Each of two swing-out stabilisers on a glass lifter ends in a roller that catches the machine if it leans. Normally it hangs just clear of the floor; when it touches, it must roll along with the machine.

- Axle: a shoulder screw, shoulder 16 mm diameter and 35 mm long, head 24 mm diameter and 11 mm high. It screws into the arm's end face.
- With the arm out, that face's centre is 63 mm above the floor, and the axle slopes 24° downward and outward from it.
- Clearance to a level floor: 10 to 15 mm.
- Load: 3.7 kN, when a pair of wheels drops into a hole.

Mud, water and grit, with nobody to grease it. It must not mark finished floors. 300 a year.

PA6 needs no grease, does not rust and is kind to floors, so the roller runs straight on the screw without a bush. At 300 a year it is turned from cast rod; a mould would not pay.

Its size follows from the floor clearance. At 80 mm diameter and 44 mm width on the sloping axle, the lowest point hangs about 12 mm up. Because of the slope the outer edge lands first, so both edges have a 10 mm radius instead of a corner that would dig in and chip.

A recess of 28 × 10 mm takes most of the screw's head. That leaves 34 mm of bore on the 35 mm shoulder, so the screw can be tightened fully and the roller still turns. Pressure in the bore is 3,700 / (16 × 34) = 6.8 MPa. The bore is 16.5 mm, because PA6 swells when wet.

CAD program (build123d, mm):

```python
"""Roller."""

from math import acos, sin, tan
from build123d import *

ROLLER_D = 80
ROLLER_W = 44
ROLLER_RECESS = (28, 10)


def joined(arcs):
    """A face from its corners' edges in order: (start, middle, end), with no middle at a sharp corner."""
    edges = []
    for (a, middle, b), after in zip(arcs, arcs[1:] + arcs[:1]):
        if middle is not None:
            edges.append(Edge.make_three_point_arc(a, middle, b))
        if (after[0] - b).length > 1e-6:
            edges.append(Edge.make_line(b, after[0]))
    face = Face(Wire(edges))
    return face if face.normal_at().Z > 0 else -face


def rounded(*corners):
    """A polygon whose corners are (x, y) or (x, y, radius)."""
    points, arcs = [Vector(*c[:2]) for c in corners], []
    for k, (corner, p) in enumerate(zip(corners, points)):
        if len(corner) < 3:
            arcs.append((p, None, p))
            continue
        back, ahead = (points[k - 1] - p).normalized(), (points[(k + 1) % len(points)] - p).normalized()
        half, radius = acos(back.dot(ahead)) / 2, corner[2]
        arcs.append((p + back * radius / tan(half), p + (back + ahead).normalized() * radius * (1 / sin(half) - 1), p + ahead * radius / tan(half)))
    return joined(arcs)


def bores(diameter, depth, *places):
    """Holes down from each place."""
    with Locations(*places):
        Cylinder(diameter / 2, depth, align=(Align.CENTER, Align.CENTER, Align.MAX), mode=Mode.SUBTRACT)


def make_roller():
    with BuildPart() as roller:
        revolve(rounded((8.25, 0), (ROLLER_D / 2, 0, 10), (ROLLER_D / 2, ROLLER_W, 10), (8.25, ROLLER_W)).rotate(Axis.X, 90), Axis.Z)
        bores(*ROLLER_RECESS, (0, 0, ROLLER_W))  # for the screw's head
    return roller.part


result = make_roller() if callable(make_roller) else make_roller
```
